This piece hangs under a vertical swivel and carries a forearm cradle to one side. Datum: the swivel axis at the lower face of the link above, z up, y toward the cradle.

A 6 mm shoulder screw clamps it against a ring at z = −0.5; the shoulder reaches 10 mm below that, then comes a 3.9 mm neck and an M5 thread. A 3 mm stop pin, 9.6 mm from the axis toward the cradle, runs in a slot of the link. The cradle tilts about a horizontal axis at z = −45, along y. Its rail starts at y = 43.5 and is 5 mm high above that axis. It turns on an 8 × 21 mm sleeve in two needle bearings, 12 mm outside and 8 long, between 14 × 0.5 mm thrust rings; the 10 mm screw head is on the swivel's side. Tilt must stop with the hand's end, toward −x, at 20° down and 70° up. At y = 43 the cradle's shell turns 15 mm from the tilt axis. The load is 40 N at up to 115 mm from the swivel axis. 200 a year.

The load makes 40 × 0.115 = 4.6 N m at the swivel. 7075 carries it in a slim piece, milled from the block: first both ends and their holes, then the bend with a ball mill.

The body is round, 28 mm at the top and 20.4 at the end, with a 35 mm bend between two short straights. At the top a reamed 6 mm pilot, 10.5 mm deep, holds the screw's shoulder. Without it the 3.9 mm neck could see 4.6 N m, about 800 MPa.

The far end is bored for the two needle bearings. The tilt screw has to enter from behind them, under the bend, so a 14.6 mm slot opens the underside there. Its floor, at y = 23.1, is also the inner thrust face and leaves 0.1 mm of end play.

A lug 3 mm high on the end face has two flanks, and the rail's top meets one at each limit of tilt. That saves a separate stop.

The model, in build123d:

```python
"""Carrier. The origin is on the swivel axis, 45 mm above the lower face of the link, so that face, the datum, is at z = -45 here."""

import functools
import math
from typing import NamedTuple
from build123d import *

DOWN = (0, 0, -1)
FRONT = (0, -1, 0)
BACK = (0, 1, 0)
PITCH = {2: 0.4, 2.5: 0.45, 3: 0.5, 4: 0.7, 5: 0.8, 6: 1}  # ISO coarse threads
CLEAR = {2: 2.2, 2.5: 2.9, 3: 3.4, 4: 4.5}  # clearance holes
SINK = 2.24  # ISO 10642 head over thread diameter
LEAD = 0.4  # lead-in chamfer of seats and spigots
TIGHT = 0.02


class Holes(NamedTuple):
    """Like holes that enter at spots and run along way. kind: drill, ream, tap (depth of thread) or sunk (for a countersunk screw of size d)."""
    kind: str
    d: float
    spots: list
    way: tuple
    depth: float
    through: bool = True

    @property
    def drilled(self):
        return self.depth + 2 * PITCH[self.d] * (not self.through) if self.kind == "tap" else self.depth + 0.7 * (self.kind == "ream" and not self.through)

    def places(self, lift=0):
        """Where a screw's seat lies in each hole, lift above its mouth."""
        return [Location(Plane(Vector(spot) - Vector(self.way) * lift, z_dir=-Vector(self.way))) for spot in self.spots]


DROP = 90
TILT_LOW = -20
TILT_HIGH = 70
DOWEL = (3, 10)
PIVOT_BEARING = (6, 13, 5)
PIVOT_RING = 1.5
PIVOT_LIP = 1
TILT_SLEEVE = 21  # the tilt turns in two needle bearings of 2.6 kN static, on a hardened sleeve between two thrust rings; its stop puts 0.7 kN on the outer one
NEEDLE_BEARING_OD = 12  # outside diameter, once pressed in
NEEDLE_SEAT, THRUST_RING = NEEDLE_BEARING_OD - 0.03, (8, 14, 0.5)  # an R7 bore for the tilt's two HK0808, and DIN 988 rings
DROP_D = 28
DROP_END = -45
TIP_PLAY = 0.1  # end play
CARRIER_TOP = DROP_END + PIVOT_LIP - PIVOT_RING
CARRIER_BEND, CARRIER_END, CARRIER_END_D, CARRIER_LOW = 35, 43, 20.4, 1.5 - DROP  # it curves under the cradle; its end hangs 4 below the rail, round the tilt bearings
CARRIER_MOUTH = (THRUST_RING[1] + 0.6, CARRIER_END + 2 * THRUST_RING[2] + TIP_PLAY - TILT_SLEEVE)  # wide, and where the bearing seat begins
SWIVEL_PIN_R, SWIVEL_SLOT, TILT_LUG = 9.6, (3.4, 3), 3  # stops
SHOULDER_THREAD = 9.5
SHOULDER_SUNK = 10
PILOT_DEEP = SHOULDER_SUNK + 0.5
SWIVEL_PILOT = Holes("ream", PIVOT_BEARING[0], [(0, 0, CARRIER_TOP)], DOWN, PILOT_DEEP, False)
SWIVEL_TAP = Holes("tap", 5, [(0, 0, CARRIER_TOP - PILOT_DEEP)], DOWN, SHOULDER_THREAD + 1, False)
SWIVEL_PIN_HOLE = Holes("ream", DOWEL[0] - TIGHT, [(0, SWIVEL_PIN_R, CARRIER_TOP)], DOWN, DOWEL[1] - SWIVEL_SLOT[1], False)
RAIL_HALF = 5


def half_section(corners):
    """A turned piece's outline through (radius, z); a third number chamfers that corner."""
    points = []
    for before, (r, z, *cut), after in zip([corners[-1], *corners], corners, [*corners[1:], corners[0]]):
        here = Vector(r, z)
        points += [here + (Vector(*other[:2]) - here).normalized() * cut[0] for other in (before, after)] if cut else [here]
    with BuildSketch(Plane.XZ) as half:
        Polygon(*points, align=None)
    return half.sketch


def posts(spots, d, low, high, on=Plane.XY, mode=Mode.ADD):
    """Round bars at spots of a plane, in the piece that is being built."""
    with Locations(*[on.location * Pos(x, y, (low + high) / 2) for x, y in spots]):
        Cylinder(d / 2, abs(high - low), mode=mode)


def bores(spots, d, low, high, on=Plane.XY):
    posts(spots, d, low, high, on, Mode.SUBTRACT)


def mouth(spot, d, way, size=LEAD):
    """The lead-in of a bore."""
    with Locations(Location(Plane(spot, z_dir=way))):
        Cone(d / 2 + size, d / 2 - 0.1, size + 0.1, align=(Align.CENTER, Align.CENTER, Align.MIN), mode=Mode.SUBTRACT)


def drill(*patterns):
    """Cuts each pattern of holes into the piece that is being built."""
    for h in patterns:
        r = (CLEAR[h.d] if h.kind == "sunk" else h.d) / 2
        core = {"tap": r - PITCH.get(h.d, 0) / 2, "ream": r - 0.1}.get(h.kind, r)
        start = [(SINK * h.d / 2, 0.5), (SINK * h.d / 2, 0), (r, r - SINK * h.d / 2)] if h.kind == "sunk" else [(r, 0)]
        end = [(0, -h.depth)] if h.through else [*([(core, -h.depth), (core, -h.drilled)] if core < r else []), (0, -h.drilled - 0.6 * core)]
        tool = Solid.revolve(half_section([(0, start[0][1]), *start, (r, -h.depth), *end]).face(), 360, Axis.Z)
        with Locations(*h.places()):
            add(tool, mode=Mode.SUBTRACT)


ACROSS = Plane(origin=(0, 0, 0), x_dir=(1, 0, 0), z_dir=(0, -1, 0))  # (x, z) spots; heights count toward the viewer


@functools.cache
def carrier_skin(count=13):
    """Circles along a straight, a quarter bend and a straight."""
    down, bend = CARRIER_TOP - CARRIER_LOW - CARRIER_BEND, math.pi / 2 * CARRIER_BEND
    whole, sections = down + bend + CARRIER_END - CARRIER_BEND, []
    for t in (k / (count - 1) for k in range(count)):
        turn = min(max(t * whole - down, 0), bend) / CARRIER_BEND
        y, z = CARRIER_BEND * (1 - math.cos(turn)) + max(t * whole - down - bend, 0), CARRIER_TOP - min(t * whole, down) - CARRIER_BEND * math.sin(turn)
        d = DROP_D + (CARRIER_END_D - DROP_D) * t * t * (3 - 2 * t)
        sections.append(Wire.make_circle(d / 2, Plane((0, y, z), x_dir=(0, math.cos(turn), math.sin(turn)), z_dir=(0, math.sin(turn), -math.cos(turn)))))
    return Solid.make_loft(sections)


def carrier_mouth():
    """The tilt's screw goes in through a slot under the bend, whose floor is a thrust face."""
    with BuildSketch(ACROSS.offset(-CARRIER_MOUTH[1])) as slot:
        SlotCenterPoint((0, -DROP - 4), (0, -DROP), CARRIER_MOUTH[0])
    return slot.sketch


def tilt_lug():
    """The rail's top meets one flank at each end of the tilt."""
    with BuildSketch() as lug:
        with Locations((0, CARRIER_LOW)):
            Circle(CARRIER_END_D / 2 - 0.2)
        for tilt in (TILT_LOW, TILT_HIGH):
            with Locations(Pos(0, -DROP) * Rot(0, 0, -tilt) * Pos(0, RAIL_HALF)):
                Rectangle(2 * CARRIER_END_D, CARRIER_END_D, align=(Align.CENTER, Align.MIN), mode=Mode.INTERSECT)
        fillet(lug.vertices().sort_by_distance((0, -DROP, 0))[0], 1)  # clears the thrust ring
    return ACROSS.offset(-CARRIER_END) * lug.sketch


with BuildPart() as carrier:
    add(carrier_skin())
    extrude(carrier_mouth(), amount=CARRIER_END, mode=Mode.SUBTRACT)
    bores([(0, -DROP)], NEEDLE_SEAT, 0, -CARRIER_END - 1, ACROSS)
    mouth((0, CARRIER_END, -DROP), NEEDLE_SEAT, FRONT, 0.2)
    extrude(tilt_lug(), amount=TILT_LUG, dir=BACK)
    drill(SWIVEL_PILOT, SWIVEL_TAP, SWIVEL_PIN_HOLE)

result = carrier.part
```
